A slotted light barrier marks the top of a robot's lift stroke, and this part holds it 6 mm in front of the column's back plate, so that the passing flag dips 7 mm into its slot. The plate has two holes, one 90 mm above the other, through which M4 screws stand out 5 mm; the sensor weighs 3 g, is 13.4 mm wide, has two M3 holes side by side, 7 mm apart, 80 mm above the lower screw and centred 1.25 mm farther from the neighbouring post than the screws are, and covers most of the upper one. Here the lift's inner stage passes 24 mm in front of the plate and a post stands 9 mm beside the screws, and 200 are needed a year.

Directly on the plate, the sensor would sit 6 mm too far back and the flag would enter its slot by only 1 mm. A plain bar 6 mm thick makes up the difference. It is milled from 6061-T6 plate and anodised, and measures 15 x 110 mm, a little wider than the sensor and long enough for both of the plate's holes.

The sensor hides most of the upper fixing hole, so no screw head can lie on the front there. The bar is therefore tapped M4 and drawn on from behind. The screws reach 5 mm into it and end 1 mm below the sensor.

Two M3 threads go right through for the sensor's own screws, so it can be changed from the front while the bar stays in place. With 3 g to carry, strength decides nothing here.

The part in CadQuery (millimetres):

```python
"""Sensor bar. Takes the upper limit sensor of the ram, the lift's inner stage.

x = 0 is the back of the 12 mm back plate, and the front looks to -x; y = 0 is the column's middle and z = 0 the top of its floor plate.
The lower M4 screw lies at y = 161, z = 424."""

import cadquery as cq

BACK_T = 12
SHEET = 1.5
STROKE = 330
SENSOR_BAR_Y = 161
SENSOR_BAR_Z = (414, 524)
SENSOR_BAR_T = 6
RAM_HALF = 151
WING_FLANGE = 8
FLAG_L = 34
OVERTRAVEL = 10
UPPER_FLAG_Z = 158
SIDES = (-1, 1)

BEAMS = (OVERTRAVEL, STROKE + FLAG_L - OVERTRAVEL)  # above a flag's lower edge at the bottom of the stroke
UPPER_FLAG_Y = RAM_HALF + WING_FLANGE + SHEET / 2
SENSOR_BAR_SCREWS = [(SENSOR_BAR_Y, z) for z in (424, 514)]
SENSOR_SCREWS = [(UPPER_FLAG_Y + side * 3.5, UPPER_FLAG_Z + BEAMS[1] - 8) for side in SIDES]

# The bar with its tapped holes, M4 for the bar's own screws and M3 for the sensor's
bar = (
    cq.Workplane("YZ", origin=(-BACK_T - SENSOR_BAR_T, 0, 0))
    .moveTo(UPPER_FLAG_Y, sum(SENSOR_BAR_Z) / 2)
    .rect(15, SENSOR_BAR_Z[1] - SENSOR_BAR_Z[0])
    .pushPoints(SENSOR_BAR_SCREWS)
    .circle(4 / 2)
    .pushPoints(SENSOR_SCREWS)
    .circle(3 / 2)
    .extrude(SENSOR_BAR_T)
)

result = bar
```
